- Holds the fixed end of a small energy chain beside a gantry's cross slide.
- Fixed on top of a box beam 100 mm wide. Datum: the beam's side toward the chain.
- The chain is 90 mm wide, its centre line 135 mm out from that side. Its end bracket has a 5 mm foot with two 6.6 mm holes, 16 mm either side of the centre line, for M6 screws from above.
- Carries a few kilograms of chain and cables, and must stand a 200 N pull by a fitter.
- 40 a year.

This is a plain cantilever: a strip of 6.35 mm S235 plate, 70 by 270 mm. It laps 90 mm of the beam for its weld and reaches 180 mm out, level with the chain's far edge.

The fitter's 200 N, 135 mm from the beam, gives 27,000 / (70 × 6.35²/6) = 57 MPa, which S235 takes without a rib.

The thickness also gives the M6 threads about one diameter. I tap both holes through the plate, so the bracket goes on from above without nuts, which would be hard to reach under the chain.

The part in FreeCAD (millimetres):

```python
"""Chain tongue. The origin is the middle of its underside; the beam's side toward the chain lies at y = -45, and the chain toward +y."""

import FreeCAD as App
import Part
from FreeCAD import Vector

T6 = 6.35
SMALL_CHAIN_V = 425

SMALL_CHAIN_SCREWS = 16
CHAIN_TONGUE_V, CHAIN_TONGUE_L = 335, 270
CHAIN_TONGUE_POINTS = [(0, SMALL_CHAIN_V - CHAIN_TONGUE_V + v) for v in (-SMALL_CHAIN_SCREWS, SMALL_CHAIN_SCREWS)]
length = 70
width = CHAIN_TONGUE_L
thickness = T6
size = 6
corner = 8

part = Part.makeBox(length, width, thickness, Vector(-length / 2, -width / 2, 0))
part = part.makeFillet(corner, [e for e in part.Edges if e.BoundBox.ZLength > thickness / 2])

holes = [Part.makeCylinder(size / 2, thickness + 2, Vector(x, y, -1)) for x, y in CHAIN_TONGUE_POINTS]
part = part.cut(holes)

result = part
Part.show(result)
```
